- Middle floor plate of a rail cart, over its battery. It is also the upper chord of two main beams, which carry about 40 kN m each; their lower chord lies 441 mm below.
- Datum: the plate's centre, x across the cart, y along it.
- The cart is 1,200 wide. Neighbouring plates meet this one at y = ±900.
- Beam webs stand under it with their inner faces at x = ±287.
- Rack sleepers, 80 wide, lie across it at y = 0, ±450 and ±900.
- Four battery crates, 322 (x) × 237 (y), are centred at x = 77, y = ±225 and ±675. They must lift straight out. Their clamp bars reach from x = −104 to 258.
- M20 rack bolts pass at x = ±535, y = 90.
- Hatches, 516 (x) × 336 (y) and 8 thick, close it flush over the crates. They are screwed to ledges welded under it, which leave 270 clear along y for each crate.
- People walk on it. Indoors, with some battery acid.
- 30 a year.

This plate has to stay a sound beam chord although four crates come up through it. I make it of 8 mm S235, laser-cut, 1,200 × 1,800.

Each crate gets its own opening, 520 × 340 with 20 mm corners. Between two sleepers there are 370, so 15 of plate stays visible on each side. Across the cart the opening reaches x = 260, just past the clamp bar at 258, and stops 27 short of the web. A strip 340 wide is left for each beam. At the bolt hole it is 318 × 8, and the chord force of 40 / 0.441 = 91 kN gives 36 MPa, without counting the webs.

The strips of 110 between openings lie under the sleepers.

The two 22 mm bolt holes are drilled together with the rack's lugs after welding, so weld distortion can't put them out of line. Cut edges are broken 0.25 by hand before painting.

The part in CadQuery (millimetres):

```python
"""Battery deck. Its underside is z = 0."""

import cadquery as cq

WIDTH = 1200
DECK_T = 8
EDGE_BREAK = 0.25  # the edges of outline and openings are dressed with a flap disc; round holes stay as they are
BAY = 900  # half the plate's length
HATCH_W = 520
HATCH_L = 340
CRATE_YS = [k * BAY / 4 for k in (-3, -1, 1, 3)]
LUG_X = 535
LUG_BOLT = 90
CLEAR = {4: 4.5, 6: 6.6, 8: 9, 10: 11, 16: 17.5, 20: 22, 24: 26}

hatches = (
    cq.Workplane("XY")
    .pushPoints([(0, y) for y in CRATE_YS])
    .rect(HATCH_W, HATCH_L)
    .extrude(DECK_T)
    .edges("|Z")
    .fillet(20)
)

blank = cq.Workplane("XY").rect(WIDTH, 2 * BAY).extrude(DECK_T).cut(hatches)

result = (
    blank.faces("|Z")
    .edges()
    .chamfer(EDGE_BREAK)
    .faces(">Z")
    .workplane(origin=(0, 0, DECK_T))
    .pushPoints([(-LUG_X, LUG_BOLT), (LUG_X, LUG_BOLT)])
    .hole(CLEAR[20])
)
```
